In a screwdriver's planetary gear, the outer gear stands still until a clutch lets it slip and turn in its housing. Design that gear.

Datum: the front face of the clutch's cam, on the gear's axis; x rearward.
- Housing: bore 31 mm, with a step at x = -0.1. A plate at x = 13.9 takes the thrust.
- Cam: a disc 28 mm across and 2.5 mm thick, with three ears 5.8 mm wide that reach 15.3 mm from the axis. It must turn with the gear.
- Planet carrier: 24 mm across, x = 3 to 7.
- Three planets: 21 teeth, module 0.5, 20 degrees, profile shift -0.25, on a radius of 8.25 mm, from x = 7.1 to 13.7.
- Worst torque on the gear: 0.7 N m. It slips at the end of every screw, greased for life.
- 1,200 a year.

The planets settle the teeth: 2 x 8.25 / 0.5 + 21 = 54, at module 0.5, with a shift of -0.25 to match theirs. At the pitch radius of 13.5 mm, 0.7 N m is 52 N, or 17 N for each planet, so the teeth are lightly loaded. What matters is wear, both there and on the outside, which slides at every slip.

I turn the ring from 42CrMo4 tube, 30.92 mm outside and 13.9 mm long. That leaves 0.08 mm in the housing's bore, and the rear end thrusts on the plate. The teeth are broached, then the ring is nitrided and its outside ground.

The front 6.6 mm is bored to 28.3 mm, just beyond the tooth roots at 28 mm. The broach runs out there, and the cam's disc fits inside. Three notches, 6 mm wide and 2.5 mm deep, take the cam's ears. The teeth keep 7.3 mm of length, which covers the planets' 6.6 mm.

The teeth are shorter than standard. At full height their tips would stand at 25.75 mm across, but the planets' involutes end at their base circle, which the ring's teeth reach at 2 x sqrt(12.686² + (8.25 x sin 20°)²) = 25.99 mm. Under load the tips would dig into the planets' roots and wear them. At 26 mm they would still catch the planets' teeth by 0.01 mm, as these flare below the base circle. So the bore for the tips is 26.2 mm, with its tolerance upward only, as that just clears the flare; it still leaves a contact ratio of 1.5.

The part in build123d (millimetres):

```python
"""Ring gear."""

import math
from build123d import *

MODULE = 0.5
RING_Z = 54
SHIFT = 0.25
BACKLASH = 0.04
CASE_BORE = 31
EAR_NOTCH = 6
CAM_D = 28
RING_X = (16.5, 30.4)
RING_D = CASE_BORE - 0.08
TIP_BORE = 26.2  # keeps the teeth out of the planets' roots
CAM_T = 2.5
PLANET_X = 23.6
X = Vector(1, 0, 0)
Y = Vector(0, 1, 0)
Z = Vector(0, 0, 1)
CUT = Mode.SUBTRACT
UP = (Align.CENTER, Align.CENTER, Align.MIN)
THIRDS = (0, 120, 240)


def facing(at, way, x_dir=None):
    """The place at a point whose z runs along way."""
    return Location(Plane(origin=at, x_dir=x_dir, z_dir=way))


def across(axis, at=0):
    """The sketch plane across an axis: (y, z) for x, (x, z) for y, (x, y) for z."""
    return {"x": Plane.YZ.offset(at), "y": Plane.XZ.offset(-at), "z": Plane.XY.offset(at)}[axis]


def pull(sketch, axis, span, mode=Mode.ADD):
    extrude(sketch.sketch, amount=span[1] - span[0], dir={"x": X, "y": Y, "z": Z}[axis], mode=mode)


def rods(points, way, d, length, mode=Mode.ADD):
    with Locations(*[facing(p, way) for p in points]):
        Cylinder(d / 2, length, align=UP, mode=mode)


def drill(points, way, d, depth):
    rods(points, way, d, depth, CUT)


def teeth(span, count, shift, inside=False):
    """Involute teeth of 20 degrees along x, the first toward +y; inside: the gaps of a ring gear."""
    pressure, pitch = math.radians(20), MODULE * count / 2
    base = pitch * math.cos(pressure)
    root, tip = (pitch + MODULE * (shift + k) for k in ((-1, 1.25) if inside else (-1.25, 1)))
    thick = math.pi / 2 + 2 * shift * math.tan(pressure) + (BACKLASH if inside else -BACKLASH) / MODULE
    involute = lambda a: math.tan(a) - a
    half = lambda r: thick / count + involute(pressure) - involute(math.acos(min(base / r, 1))) + 0.2 * max(base / r - 1, 0)  # the root flares under the base circle
    start = max(root, base)
    radii = [start + (tip - start) * k / 3 for k in range(4)]
    at = lambda k, r, side: (r * math.cos(a := 2 * math.pi * k / count + side * half(r)), r * math.sin(a))
    with BuildSketch(across("x", span[0])) as outline:
        with BuildLine():
            for k in range(count):
                for side in (-1, 1):
                    Spline(*[at(k, r, side) for r in radii])
                    if root < start:
                        Line(at(k, root, side), at(k, start, side))
                RadiusArc(at(k, tip, -1), at(k, tip, 1), -tip)
                RadiusArc(at(k, root, 1), at(k + 1, root, -1), -root)
        make_face()
    pull(outline, "x", span, CUT if inside else Mode.ADD)


with BuildPart() as ring:
    length = RING_X[1] - RING_X[0]
    rods([(0, 0, 0)], X, RING_D, length)
    teeth((0, length), RING_Z, -SHIFT, inside=True)
    drill([(0, 0, 0)], X, TIP_BORE, length)
    drill([(0, 0, 0)], X, CAM_D + 0.3, PLANET_X - RING_X[0] - 0.5)
    with Locations(*[Rot(a, 0, 0) * Pos(CAM_T / 2, CASE_BORE / 2, 0) for a in THIRDS]):
        Box(CAM_T, 6, EAR_NOTCH, mode=CUT)  # the cam's ears

result = ring.part
```
